Where the mains cord leaves a hand-held saw, it is bent in every direction thousands of times. We want a sleeve that keeps it from kinking there, 100,000 a year.

The cord is round, 7 mm across. The handle wall has a hole 12.6 mm across and 6 mm long, slightly wider outward. Inside, the hole opens on a flat boss face 18 mm across; take that face as the datum. From there the cord turns aside at once toward its clamp, through about a right angle, and its centreline must not bend tighter than 21 mm. The handle lets that centreline rise 16.5 mm above the boss face. The clamp takes the pull on the cord, so the sleeve only has to stay in its hole when the cord is tugged sideways. Expect sawdust, sunlight and cold garages. Nothing limits its length outside the handle.

A sleeve that bends with the cord has to be soft, and it must stand sun and cold, so I mould it in chloroprene rubber.

It enters from inside the handle. A flange 17 mm across and 3 mm thick lies on the boss face and can't be pulled out through the hole. The body is 13 mm across, 0.4 mm more than the hole, and its own squeeze holds it.

Outside, the body tapers from 13 mm to 10 mm at its tip, 60 mm from the boss face. It is stiffest at the wall and softest at the end, so the bend spreads along the cord.

Inside, the 7 mm bore opens into a bell 12 mm across. Its curve has a radius of 17.5 mm, which is 21 mm less half the cord. The cord can lean on it without bending tighter than allowed. The bell guides only the first 29 degrees of the turn. From its rim the cord arches free, so it must be laid with slack and not drawn straight to the clamp. An arch of 21 mm that starts with the bell, 6 mm down the hole, rises 15 mm above the boss face, and the handle has room for that. The mould's core forms bore and bell together.

The part in CadQuery (millimetres):

```python
"""Cord sleeve."""

import cadquery as cq

CORD_D = 7
SLEEVE_D = 13
CORD_BEND = 3 * CORD_D
BELL_DEPTH = 6

throat = (CORD_D / 2, 4.5 - BELL_DEPTH)

profile = (
    cq.Sketch()
    .polygon(
        [
            throat,
            (6, 3),
            (8.5, 3),
            (8.5, 0),
            (SLEEVE_D / 2, 0),
            (SLEEVE_D / 2, -10),
            (5, -60),
            (CORD_D / 2, -60),
            throat,
        ]
    )
    # the mouth follows the cord's bend
    .vertices(cq.selectors.NearestToPointSelector((*throat, 0)))
    .fillet(CORD_BEND - CORD_D / 2)
    .reset()
)

result = cq.Workplane("XZ").placeSketch(profile).revolve(360, (0, 0, 0), (0, 1, 0))
```
